Two rails under a drone's battery bay carry its payload. One of these parts near each end of the bay holds both rails.

Heights are from the rails' axes, widths from the bay's middle:
- Rails: 12 mm round, at 77.5 mm each side. They slide in endways.
- Bay floor: 1.5 mm sheet, its underside at height 11. The bay's upright sides are 115 mm from the middle.
- The payload's top lies at height −11 and must not be touched.
- Fixings are reached from inside the empty bay. Batteries lie on a 3 mm mat there.
- Load: 280 N down on one rail, with the whole load at one side in a hard landing.
- Outdoors; 200 a year.

Thin sheet is weak in its middle and stiff near its sides. So one beam, 220 mm long, crosses the floor and holds both rails, and its outer screws sit 10 mm from the bay's sides.

The beam is 11 mm high, which fills the space from floor to rail axis. Round each rail it grows into an eye that reaches 9.5 mm below the axis and stays 1.5 mm off the payload. Under the 12.1 mm bore 3.45 mm of metal is left: 280 / (2 × 34.5 mm²) = 4 MPa in shear.

All of this is one flat outline, so it is laser cut from 10 mm 6061 plate. The eyes are then reamed in a jig, which makes the rails' spacing repeat, and 0.5 mm chamfers lead the rails in.

Four M3 threads, 7.5 mm deep, enter the top edge at 35 and 105 mm each side. Screws come down through the floor, with heads lower than the mat is thick.

CAD program (CadQuery, mm):

```python
"""Rod hanger. A beam under the bay's floor, with an eye for each payload rod; y runs up from the rods."""

import cadquery as cq

PITCH = {2.5: 0.45, 3: 0.5, 4: 0.7, 5: 0.8, 6: 1}  # ISO metric coarse
LEAD_IN = 0.5
BAY_Z = 448
ROD_D = 12
ROD_X = 77.5
ROD_Z = 437
HANGER_W = 26
HANGER_T = 10
HANGER_BORE, HANGER_FOOT, HANGER_BEAM, HANGER_BOLTS, HANGER_THREAD = ROD_D + 0.1, -9.5, (220, 11), (-105, -35, 35, 105), 7.5


def tapped(body, plane, points, d, depth):
    """Blind threads, drilled three pitches deeper."""
    return (
        body.copyWorkplane(cq.Workplane(plane))
        .pushPoints(points).circle(d / 2).cutBlind(depth)
        .pushPoints(points).circle((d - PITCH[d]) / 2).cutBlind(depth + 3 * PITCH[d])
    )


top, (length, height) = BAY_Z - ROD_Z, HANGER_BEAM
half = [(ROD_X - HANGER_W / 2 - 4, top - height), (ROD_X - HANGER_W / 2 + 4, HANGER_FOOT), (ROD_X + HANGER_W / 2 - 4, HANGER_FOOT), (ROD_X + HANGER_W / 2 + 4, top - height),
        (length / 2, top - height), (length / 2, top)]

hanger = (
    cq.Workplane("XY")
    .polyline(half + [(-x, y) for x, y in half[::-1]]).close()
    .extrude(HANGER_T / 2, both=True)
)

# the eyes' roots, their feet, and the beam's lower ends
hanger = (
    hanger.edges("|Z")
    .filter(lambda e: abs(e.Center().y - (top - height)) < 0.01 and abs(e.Center().x) < length / 2 - 1)
    .fillet(4)
)
hanger = hanger.edges("|Z").edges("<Y").fillet(9)
hanger = (
    hanger.edges("|Z")
    .filter(lambda e: abs(e.Center().y - (top - height)) < 0.01 and abs(e.Center().x) > length / 2 - 0.01)
    .fillet(2)
)

hanger = (
    hanger.copyWorkplane(cq.Workplane("XY", origin=(0, 0, HANGER_T / 2)))
    .pushPoints([(ROD_X, 0), (-ROD_X, 0)])
    .cskHole(HANGER_BORE, HANGER_BORE + 2 * LEAD_IN, 90)
)
hanger = tapped(hanger, cq.Plane.named("XZ", origin=(0, top, 0)), [(x, 0) for x in HANGER_BOLTS], 3, HANGER_THREAD)

result = hanger
```
